In a wafer grinder, an air slide lowers a dressing stone and a brush onto the vacuum chuck. This part joins the slide to the gantry beam above the chuck.

- Beam: horizontal 50.8 mm square tube, 3 mm wall, stainless steel. Its axis is the height datum.
- Slide: stands upright in front of the beam on a base 80 mm wide and 275 mm long, centred 7 mm above the datum.
- Two M5 screws come through the slide from the front, 132 mm above and 118 mm below the datum. They stand 7.5 mm out of its back.
- The back of the slide may lie up to 15 mm in front of the beam.
- Load: at full air pressure the stone pushes back with 245 N, 137 mm in front of the slide's back.
- Water and silicon slurry splash on it daily.
- 30 a year.

The slide's screws are 250 mm apart, but the beam is only 50.8 mm high, so something has to reach past it above and below. A flat plate does that: 90 × 281 × 12.7 mm, 5 mm wider than the slide on each side and 3 mm longer at each end.

It is laser-cut from 304 plate, which stands the slurry and can be welded to the stainless beam. Two M5 holes are tapped right through. They lie clear of the beam, so they stay open at the back. The screws engage over 7.5 mm, one and a half diameters, which the beam's 3 mm wall couldn't offer.

The stone's push gives 245 N × 137 mm = 33.6 N·m. It pulls on the lower screw and presses the slide's top on the plate with 128 N, 119 mm above the beam. That bends it with 15.2 N·m, about 6 MPa in a section of 90 × 12.7 mm.

The model, in OpenSCAD:

```openscad
// Gantry plate. z = 0 is the top of the machine's base, and the front looks to -y.
// The beam's axis, the height datum, runs along x at y = -105, z = 520.

$fn = 96;

TUBE = 50.8;
BED_Z = 640;
WORK_Z = 920;
OVERTRAVEL = 2;

// Air slide 125: it strokes along z between its end caps
SLIDE_STROKE = 125;
SLIDE_TABLE = 100;
SLIDE_CAP = 25;
SLIDE_SCREW = 5;
SLIDE_LONG = SLIDE_STROKE + SLIDE_TABLE + 2 * SLIDE_CAP;

WORK = WORK_Z - BED_Z;
DISC_FACE = 54;
GANTRY_Y = -105;
CLEANER_Z = WORK + SLIDE_STROKE - OVERTRAVEL + DISC_FACE;

PLATE_W = 90;
PLATE_H = SLIDE_LONG + 6;
PLATE_T = 12.7;
PLATE_R = 5;
eps = 0.1;

y = GANTRY_Y - TUBE / 2 - PLATE_T;
z = CLEANER_Z + 70;

module rect(w, h, r) {
    offset(r = r) square([w - 2 * r, h - 2 * r], center = true);
}

// Extrudes a profile in (x, z) from y0 to y1.
module along_y(y0, y1) {
    translate([0, y1, 0]) rotate([90, 0, 0]) linear_extrude(y1 - y0) children();
}

difference() {
    along_y(y, y + PLATE_T)
        translate([0, z]) rect(PLATE_W, PLATE_H, PLATE_R);

    // tapped holes for the slide's base screws
    along_y(y - eps, y + PLATE_T + eps)
        for (side = [1, -1])
            translate([0, z + side * (SLIDE_LONG - SLIDE_CAP) / 2]) circle(d = SLIDE_SCREW);
}
```
